- Ends the upward travel of a robotic mower's front suspension arm, from inside its coil spring.
- Datum: the inner roof of the cap above the spring; distances run down the spring's axis.
- Cap: bore 18.4 at the roof.
- Spring: 18 outside, 13.6 inside; its top coil presses upward, 2 below the roof.
- Arm: carries a spigot with a flat top 9.8 across, 67 down when the mower stands level. It must be stopped after rising 8.
- As it rises, the arm tilts by 6° and its end of the spring moves about 3.5 sideways.
- Load: short blows of about 730 N when a wheel drops off a 40 mm edge.
- No tools or screws can reach inside the spring.
- Damp, gritty, -10 to 40 °C. 160,000 a year.

The arm's spigot may rise from 67 to 59 mm below the roof, so the stop is 59 mm long.

Nothing can be screwed in there, so the spring holds it. A flange 17.2 mm wide and 2 mm thick lies between the top coil and the cap's roof, and the spring's own force keeps it in place.

Below the flange the body is 13.2 mm across, which centres it in the 13.6 mm coil. It tapers to 6.6 mm at the tip, which leaves the coils there 3.5 mm to move sideways.

It is moulded in PA6-GF30, which is strong and quiet against the cast arm. A tapered core hollows it from the top and leaves 3 mm at the tip, so there is no thick section to sink.

The flat of the tip is 4.7 mm across, or 17.4 mm². The spigot has moved 3.5 mm sideways when it meets the tip, so its own flat covers only about 14.3 mm² of that, and 730 N makes about 51 MPa. Damp PA6 yields at about 45 MPa, and the tilted spigot meets the tip off centre, so one edge takes more. In plain PA6 the tip would flatten and let the arm rise too far. PA6-GF30 bears about 100 MPa when damp, about twice the average pressure. The edge that takes more may still give a little, so flattening of the tip has to be tested in this material too.

The part in CadQuery (millimetres):

```python
"""Bump stop, moulded in PA6-GF30. Z runs up the spring's axis, and the cap's inner roof lies at z = 16."""

import cadquery as cq

SPRING_HEAD = 14
CAP_ROOF = 16
STOP_TIP = -43

# hangs inside the spring, whose last coil holds its flange in the cap
stop = (
    cq.Workplane("XZ")
    .polyline([
        (0, STOP_TIP),
        (3.3, STOP_TIP),
        (6.6, SPRING_HEAD),
        (8.6, SPRING_HEAD),
        (8.5, CAP_ROOF),
        (4.7, CAP_ROOF),
        (1.6, STOP_TIP + 3),
        (0, STOP_TIP + 3),
    ])
    .close()
    .revolve(360, (0, 0, 0), (0, 1, 0))
    .faces("<Z")
    .edges()
    .fillet(1)
)

result = stop
```
